A 2U mains changeover panel is closed at the front by this part, which also carries the rotary switch that the user turns.

Heights are from the underside of the case, x from its middle, and depths from the panel's outer face.

- The case is 429 mm wide inside. Its floor's top is at 1.5 and the lid's underside at 85.
- The case's top flanges, 1.5 thick, reach in to x ±200.
- Case screws, M3, 10 deep: through the floor at x ±150, through the sides at heights 24.5 and 60.5.
- Lid and access cover, M3 from above, 10 deep: x −10 and x 10.
- Switch behind the panel at x −98.5, height 42.5: 6 mm square shaft, four M4 fixings on a 48 mm square. Torque up to 5 N m.
- An M4 earth lug inside, near x 100.
- No fasteners to show on the face. 2,000 a year.

Screws arrive from below, above and both sides, so the panel is a shallow pan with four 16 mm flanges. The flanges also stiffen the face against the user's hand. It is 1.5 mm DC01 steel, turret punched, bent and powder coated, which needs no dedicated tool.

The pan is 428.4 mm wide, leaving 0.3 mm a side for the coat and bend errors. Its top flange stops at x ±199, between the case's flanges, and the face is lower at the corners to pass under them. Every screw gets a tapped collar with 2.8 mm of thread.

The switch hangs on four studs clinched flush from the front in 4 mm holes, so only the shaft shows. At 5 N m each stud takes 5,000 / (4 × 33.9) = 37 N. The shaft's hole is 10 mm, against 8.5 mm across the square's corners. The earth stud's hole is in the floor flange, 8.5 mm behind the face and 7.5 mm from the free edge.

The part in FreeCAD (millimetres):

```python
"""Front panel. A shallow pan between the sides of the chassis; y = 0 is its face."""

import math

import FreeCAD as App
import Part
from FreeCAD import Vector

W, H = 432, 85  # H: to the underside of the lid; EIA-310 2U allows 450 x 88.1
MID = H / 2
T = 1.5
FLANGE = 16
COLLAR = {3: 1.3}  # height of a tapped collar by its thread: all that the metal of the hole gives
RELIEF = 3.5
NOTCH = 1.5
GAP = 0.5  # between the edges of two sheets
LID_EDGE = 10
PANEL_HALF, PANEL_TOP_HALF = W / 2 - T - 0.3, W / 2 - FLANGE - 2 * GAP  # room for coat and bends
PANEL_CORNER, PANEL_NOTCH, PANEL_SIDE_Z = H - T - 0.3, H - 4, (T + RELIEF, H - 2.5)  # face and sides reach up to the chassis' top flanges
SWITCH_X = -98.5
SHAFT_HOLE = 10
FRONT_SIDE_Z, FRONT_FLOOR_X = (MID - 18, MID + 18), (-150, 150)
SWITCH_HOLES = 48
FRONT_STUD_X = 100
FRONT_STUD_IN = 8.5
STUD_HOLE = 4

X, Y, Z = Vector(1, 0, 0), Vector(0, 1, 0), Vector(0, 0, 1)


def slab(x0, x1, y0, y1, z0, z1):
    return Part.makeBox(abs(x1 - x0), y1 - y0, z1 - z0, Vector(min(x0, x1), y0, z0))


def round_front(box, r):
    """Round the two upright edges at the front of a box."""
    edges = [
        e
        for e in box.Edges
        if abs(e.tangentAt(e.FirstParameter).z) > 0.5 and e.CenterOfMass.y > -FLANGE / 2
    ]
    return box.makeFillet(r, edges)


def lip(z, s, half):
    """Flange with its outside at z, bent into the face; s is the way from the flange to the middle."""

    def at(y, h):
        return Vector(-half, y, z + s * h)

    def bend(r):
        k = r * math.sqrt(0.5)
        return Part.Arc(
            at(-2 * T, 2 * T - r), at(-2 * T + k, 2 * T - k), at(-2 * T + r, 2 * T)
        ).toShape()

    top = abs(MID - z)
    outline = Part.Wire(
        [
            Part.makeLine(at(-FLANGE, 0), at(-2 * T, 0)),
            bend(2 * T),
            Part.makeLine(at(0, 2 * T), at(0, top)),
            Part.makeLine(at(0, top), at(-T, top)),
            Part.makeLine(at(-T, top), at(-T, 2 * T)),
            bend(T),
            Part.makeLine(at(-2 * T, T), at(-FLANGE, T)),
            Part.makeLine(at(-FLANGE, T), at(-FLANGE, 0)),
        ]
    )
    return Part.Face(outline).extrude(X * (2 * half))


def pins(points, d, depth, way):
    return [Part.makeCylinder(d / 2, depth, p, way) for p in points]


def collars(body, points, thread, way):
    depth = T + COLLAR[thread]
    body = body.multiFuse(pins(points, thread + T, depth, way))
    return body.cut(pins(points, thread, depth, way))


face = PANEL_HALF - 2 * T
inside = PANEL_HALF - T

sides = round_front(slab(-PANEL_HALF, PANEL_HALF, -FLANGE, 0, *PANEL_SIDE_Z), 2 * T).cut(
    round_front(slab(-inside, inside, -FLANGE, -T, *PANEL_SIDE_Z), T)
)

part = sides.multiFuse([lip(T, 1, face), lip(H, -1, PANEL_TOP_HALF)])
for s in (-1, 1):
    part = part.fuse(slab(s * PANEL_TOP_HALF, s * face, -T, 0, MID, PANEL_CORNER))
    part = part.cut(slab(s * PANEL_TOP_HALF, s * (PANEL_TOP_HALF + NOTCH), -T, 0, PANEL_NOTCH, H))
part = part.removeSplitter()

part = collars(part, [Vector(s * LID_EDGE, -LID_EDGE, H) for s in (-1, 1)], 3, -Z)
part = collars(part, [Vector(x, -LID_EDGE, T) for x in FRONT_FLOOR_X], 3, Z)
for s in (-1, 1):
    part = collars(part, [Vector(s * PANEL_HALF, -LID_EDGE, z) for z in FRONT_SIDE_Z], 3, X * -s)

part = part.cut(pins([Vector(FRONT_STUD_X, -FRONT_STUD_IN, T)], STUD_HOLE, T, Z))
part = part.cut(pins([Vector(SWITCH_X, 0, MID)], SHAFT_HOLE, T, -Y))
switch_holes = [
    Vector(SWITCH_X + i * SWITCH_HOLES / 2, 0, MID + j * SWITCH_HOLES / 2)
    for i in (-1, 1)
    for j in (-1, 1)
]
part = part.cut(pins(switch_holes, STUD_HOLE, T, -Y))

result = part.removeSplitter()
Part.show(result)
```
